The body of a foundry robot's ladle arm, 200 a year, hangs against a tongue 104 wide, 16 thick and 64 mm long, and houses a 17 mm wide chain that spans 85 mm, its middle 12 mm in front of the tongue's contact plane. Seen from the front, in mm right of centre and down from the tongue's root, it meets M10 threads in the tongue (±34; 20, 48); a drive plate 34 in front of that plane (M6, ±58; 152, 230), drawn up by two M6 screws at ±24, 27 in front, heads at 71, which pull a lug on its back (64 wide, 14 deep, 10 high, top at 139) up by as much as 10; a guard (M5, ±51; 116, 268); and a nose that butts at 788 and laps the back (M8, ±57; 748, 776; 8 mm dowel, +57; 762). Its left edge, at −70, takes a probe holder (M5, 7 in front of the contact plane; 697, 727), and clips need M5 threads at the back (−54; 128 and −61; 258) and left edge (17 in front; 458); a cable loop lies on the back edges; held level, the arm bends its top with 240 N m.

The drive plate and the tongue fix the pocket's depth at 34 mm. The chain's middle is 12 mm from its floor, so the chain clears that by 3.5 mm. An 8 mm back wall makes the body 42 mm thick. It is 140 mm wide and 788 mm long.

It is routed from 6061-T6 plate. One block keeps chain, drive and nose in line without welds, and only the screw pattern needs a jig.

The side walls follow the screws: 14 mm along the plain middle, 20 mm beside the drive plate and 24 mm at the nose, where M8 threads and the dowel need metal. A solid bar, 31 mm high, parts the tongue's pocket from the chain's, and the two tension screws pass through it. The chain's pocket is open at its foot, toward the nose.

The thinnest channel section has a modulus of about 11,400 mm³, so 240 N m gives 240,000 / 11,400 = 21 MPa. The back edges have 2.5 mm chamfers, and the surface is anodised.

The model, in CadQuery:

```python
"""Casing. The origin is the wrist centre: the tongue's root is at z = -232, its contact plane at y = 9, and the front faces -y."""

import cadquery as cq

FLANGE_Z = -205  # wrist centre to the tool flange
PIVOT_Z = -1110  # wrist centre to the ladle's pivot
PRESS = 0.02  # by which a hole is under its dowel
DOWEL = 8
PITCH = {5: 0.8, 6: 1, 8: 1.25}
CLEAR = {10: 11}

ADAPTER_T = 27
CASING_TOP = FLANGE_Z - ADAPTER_T
CASING_W, CASING_Y, CASING_FLOOR, CASING_POCKET = 140, (-25, 17), 9, 112
CASING_CHAMFER = 2.5  # on the two back edges, which a cable loop lies on
TONGUE_SCREWS = [(x, z) for x in (-34, 34) for z in (-252, -280)]
LID_TOP = -303
CHAIN_PITCH = 12.7
CHAIN_LINKS = 126
SPROCKET_TEETH = 18
CHAIN_CENTRES = (CHAIN_LINKS - SPROCKET_TEETH) * CHAIN_PITCH / 2
J7_Z = PIVOT_Z + CHAIN_CENTRES
GEAR_PLATE_SCREWS = [(x, J7_Z + z) for x in (-58, 58) for z in (-38, 40)]
LUG = (64, 14, 10)
DRAW_PITCH = 48
BOX = (142, 132, 312)
BOX_SCREWS = [(x, J7_Z + s * (BOX[1] / 2 + 10)) for x in (-51, 51) for s in (1, -1)]
NOSE_TOP = 90
STRAP_X = 57
STRAP_SCREW_Z = (12, 40)
HOLDER_Y = 2
HOLDER_Z = -944


def flank(y):
    """Sketch in x and z; extrusions run toward -y."""
    return cq.Plane((0, y, 0), (1, 0, 0), (0, -1, 0))


def drilled(plane, points, d, depth, tap=0, thread=0):
    """Holes that go in against the plane's normal, with the point of a 118 degree drill. Threads are at their major diameter."""
    mouth = [(tap / 2, 0), (tap / 2, -thread), (d / 2, -thread)] if tap else [(d / 2, 0)]
    profile = [(0, 0), *mouth, (d / 2, 0.3 * d - depth), (0, -depth)]
    bore = cq.Workplane("XZ").polyline(profile).close().revolve(360, (0, 0, 0), (0, 1, 0)).val()
    return cq.Workplane(plane).pushPoints(points).eachpoint(lambda loc: bore.moved(loc), True)


def tapped(plane, points, m, thread, depth=0):
    step = PITCH[m]
    return drilled(plane, points, round(m - step + 0.001, 1), depth or round(thread + 2 * step + 0.3 * m), m, thread)


# seats of the P-clips, each round its M5 screw
CLIPS = {
    "tool lead": cq.Plane((-54, CASING_Y[1], -360), (-1, 0, 0), (0, 1, 0)),
    "tool": cq.Plane((-61, CASING_Y[1], -490), (-1, 0, 0), (0, 1, 0)),
    "probes": cq.Plane((-CASING_W / 2, -8, -690), (0, -1, 0), (-1, 0, 0)),
}

HALF_W, END_R, CASING_FOOT = CASING_W / 2, 50, PIVOT_Z + NOSE_TOP
CHAIN_SIDE = [(46, CASING_FOOT - 16), (46, -915), (CASING_POCKET / 2, -890), (CASING_POCKET / 2, -545), (45, -520), (45, -490), (END_R, -470),
              (END_R, J7_Z + 46), (LUG[0] / 2 + 6, J7_Z + 58), (LUG[0] / 2 + 6, J7_Z + 90)]
CHAIN_ROOM = CHAIN_SIDE + [(-x, z) for x, z in CHAIN_SIDE[::-1]]
STRAP_SCREWS = [(x, -NOSE_TOP - z) for x in (-STRAP_X, STRAP_X) for z in STRAP_SCREW_Z]  # seen from behind, about the pivot
STRAP_DOWEL = (STRAP_X, -NOSE_TOP - sum(STRAP_SCREW_Z) / 2)
CASING_BACK = cq.Plane((0, CASING_Y[1], PIVOT_Z), (1, 0, 0), (0, 1, 0))
HOLDER_SCREWS = [(HOLDER_Y, HOLDER_Z + z) for z in (-15, 15)]
LUG_Y = CASING_Y[0] + LUG[1] / 2
DRAW_SCREWS = [(s * DRAW_PITCH / 2, LUG_Y) for s in (-1, 1)]

casing = (
    cq.Workplane(flank(CASING_Y[1]))
    .moveTo(0, (CASING_FOOT + CASING_TOP) / 2)
    .rect(CASING_W, CASING_TOP - CASING_FOOT)
    .extrude(CASING_Y[1] - CASING_Y[0])
    .edges("|Z and >Y")
    .chamfer(CASING_CHAMFER)
)

chain_room = (
    cq.Workplane(flank(CASING_FLOOR))
    .polyline(CHAIN_ROOM)
    .close()
    .extrude(CASING_FLOOR - CASING_Y[0])
    .edges("|Y")
    .filter(lambda e: e.Center().z > J7_Z)
    .fillet(11)
    .edges("|Y")
    .filter(lambda e: CASING_FOOT < e.Center().z < J7_Z)
    .fillet(30)
)
neck_room = (
    cq.Workplane(flank(CASING_FLOOR))
    .moveTo(0, (LID_TOP + CASING_TOP + 30) / 2)
    .rect(CASING_POCKET, CASING_TOP + 30 - LID_TOP)
    .extrude(CASING_FLOOR - CASING_Y[0])
    .edges("|Y")
    .fillet(11)
)
casing = casing.cut(chain_room).cut(neck_room)

front, floor = flank(CASING_Y[0]), flank(CASING_FLOOR)
rear = cq.Plane((-HALF_W, 0, 0), (0, 1, 0), (-1, 0, 0))
lid_seat = cq.Plane((0, 0, LID_TOP), (1, 0, 0), (0, 0, 1))
casing = (
    casing
    .cut(tapped(front, GEAR_PLATE_SCREWS, 6, 18))
    .cut(tapped(front, BOX_SCREWS, 5, 14))
    .cut(drilled(floor, TONGUE_SCREWS, CLEAR[10], 14))
    .cut(tapped(CASING_BACK, STRAP_SCREWS, 8, 21))
    .cut(drilled(CASING_BACK, [STRAP_DOWEL], DOWEL - PRESS, 15))
    .cut(tapped(rear, [(y, -z) for y, z in HOLDER_SCREWS], 5, 13))
    .cut(drilled(lid_seat, DRAW_SCREWS, 7, 35))
)
for seat in CLIPS.values():
    casing = casing.cut(tapped(seat, [(0, 0)], 5, 10, 12.5))

result = casing
```
